- Closes the rear end of a 6 mm air cylinder in a slide's body.
- Datum: the body's rear face, y = 0, with y into the bore (mm).
- The bore is 8 across to y = 2.7, where it steps to 7.9, then narrows by a 60° cone to 7.5, and steps down to 6 at y = 5.
- A retaining ring holds the cap from outside; its inner face is at y = 1.1 and needs 0.2 of play to snap in.
- Seal: an O-ring 5.7 × 1, on the 7.5 diameter.
- The piston's end comes back to y = 7.7 as the slide meets its end bumper, and to y = 7.2 when the bumper gives by 0.5 at full impact. Air enters by a 2 mm drilling at y = 7.
- Proof pressure 1.05 MPa, about 46 N on the cap.
- 4,000 a year.

The load is only 46 N and 4,000 are needed each year, so a moulding in acetal does the job more cheaply than a turned cap.

An O-ring groove in a moulding would bring a parting line across the seal. Instead the seat is an open step, 5.9 mm across and 1.5 mm long, and the body's own shoulder forms the groove's other wall. The mould parts at the outer face, and the gate sits on the flange, away from the seal.

The flange, 7.8 mm across, stops on the bore's cone. A nose of 4.8 mm takes up dead volume as far as y = 6.8. It leaves 0.6 mm all round for the incoming air and 0.9 mm to the piston, of which 0.4 mm is left when the bumper gives.

A dish and a 2 mm blind hole core out the middle, so thick plastic doesn't sink under the O-ring. The floor is 1 mm, and the nose and the hole have 1° of draft.

The part in CadQuery (millimetres):

```python
"""Head cap. z = 0 is the outer face, which lies at y = 1.3 in the body, and z runs into the bore; the flange stops on the bore's cone. The O-ring's seat is an open step, so no parting line crosses it."""

import math
import cadquery as cq

lead_in = 0.3
rear_recess_l = 2.7
gland_d = 7.5
rear_gland_l = 5
gland_lead = 0.2
seal_lead_angle = 60
ring_land = 0.7
ring_t = 0.4
ring_play = 0.2  # end play of the cap behind its ring
ring_inner = ring_land + ring_t + ring_play
o_groove_d = 5.9
o_groove_w = 1.5
cap_d, cap_hole_d, cap_dish_d, cap_dish_depth = 7.8, 2, 5, 1.5
cap_land_d, cap_nose_d, cap_nose_l, cap_floor = 7.3, 4.8, 1.8, 1
draft = 1
lead_per_d = 0.5 / math.tan(math.radians(seal_lead_angle / 2))
cap_flange_l = rear_recess_l - ring_inner + (gland_d + 2 * gland_lead - cap_d) * lead_per_d
cap_seat_l = rear_gland_l - ring_inner
cap_land_l = cap_seat_l - o_groove_w
cap_l = cap_seat_l + cap_nose_l

slope, hole_l = math.tan(math.radians(draft)), cap_l - cap_floor - cap_dish_depth
cap = (
    cq.Workplane("XZ")
    .polyline([
        (cap_dish_d / 2, 0),
        (cap_d / 2, 0),
        (cap_d / 2, cap_flange_l),
        (cap_land_d / 2, cap_flange_l + (cap_d - cap_land_d) * lead_per_d),
        (cap_land_d / 2, cap_land_l),
        (o_groove_d / 2, cap_land_l),
        (o_groove_d / 2, cap_seat_l),
        (cap_nose_d / 2, cap_seat_l),
        (cap_nose_d / 2 - slope * cap_nose_l, cap_l),
        (0, cap_l),
        (0, cap_dish_depth + hole_l),
        (cap_hole_d / 2 - slope * hole_l, cap_dish_depth + hole_l),
        (cap_hole_d / 2, cap_dish_depth),
    ])
    .close()
    .revolve(360, (0, 0), (0, 1))
    .faces(">Z")
    .edges()
    .chamfer(lead_in)
)

result = cap
```
